Behind a slot in a patrol robot's 3 mm ASA nose sits a depth camera, which needs a smoked acrylic window, 2 mm thick, set back from the nose's face so that knocks don't reach it. The slot is 220 x 50 mm with round ends; the camera's front is 17.5 mm behind the nose's outer face, with lenses up to 60 mm from the middle that must see 35 degrees up and down and 45 degrees to each side. Design the piece that joins nose and window and closes the gap between them against rain, for 50 robots a year.

Nose, spacer and window have to fit into 17.5 mm. With 3 mm of nose, 2 mm of window and 0.5 mm of glue between window and frame, a frame 8 mm deep sets the window's face 11.5 mm back and leaves about 4 mm in front of the camera.

The frame is routed from ASA sheet, the nose's own material, so heat doesn't strain the glue joint between these two. Its outline of 234 x 62 mm gives a land at least 6 mm wide all round the slot. The opening starts at the slot's full 220 x 50 mm and narrows at 30 degrees to 210.8 x 40.8 mm at the window. That bevel widens the window's glue land to over 10 mm and shows as a clean white edge. It doesn't cost any view: from the lenses the nose's slot is still the limit, at about 50 degrees up and down. The acrylic window grows less than the frame, by about 0.2 mm over its length for 30 K, so it is bedded in 0.5 mm of elastic glue, which takes that and keeps the rain out. Fifty pieces don't call for a mould.

The part in CadQuery (millimetres):

```python
"""Window frame. Its depth sets the window back in the nose's slot: the window is glued on z = 0, and the nose's inner face on z = 8."""

import math
import cadquery as cq

SLOT = (220, 50)
SLOT_REVEAL = 8
SLOT_BEVEL = 30


def tan(degrees):
    return math.tan(math.radians(degrees))


def slot(workplane, wide, high):
    """A round-ended slot, each end drawn as two quarter arcs."""
    r = high / 2
    x = wide / 2 - r
    return (
        workplane.moveTo(-x, -r)
        .lineTo(x, -r)
        .tangentArcPoint((x + r, 0), relative=False)
        .tangentArcPoint((x, r), relative=False)
        .lineTo(-x, r)
        .tangentArcPoint((-x - r, 0), relative=False)
        .tangentArcPoint((-x, -r), relative=False)
        .close()
    )


def window_opening():
    wide, high = (size - 2 * SLOT_REVEAL * tan(SLOT_BEVEL) for size in SLOT)
    bottom = slot(cq.Workplane("XY"), wide, high)
    return slot(bottom.workplane(offset=SLOT_REVEAL), *SLOT).loft(ruled=True)


frame = (
    cq.Workplane("XY")
    .rect(SLOT[0] + 14, SLOT[1] + 12)
    .extrude(SLOT_REVEAL)
    .edges("|Z")
    .fillet(12)
    .cut(window_opening())
)

result = frame
```
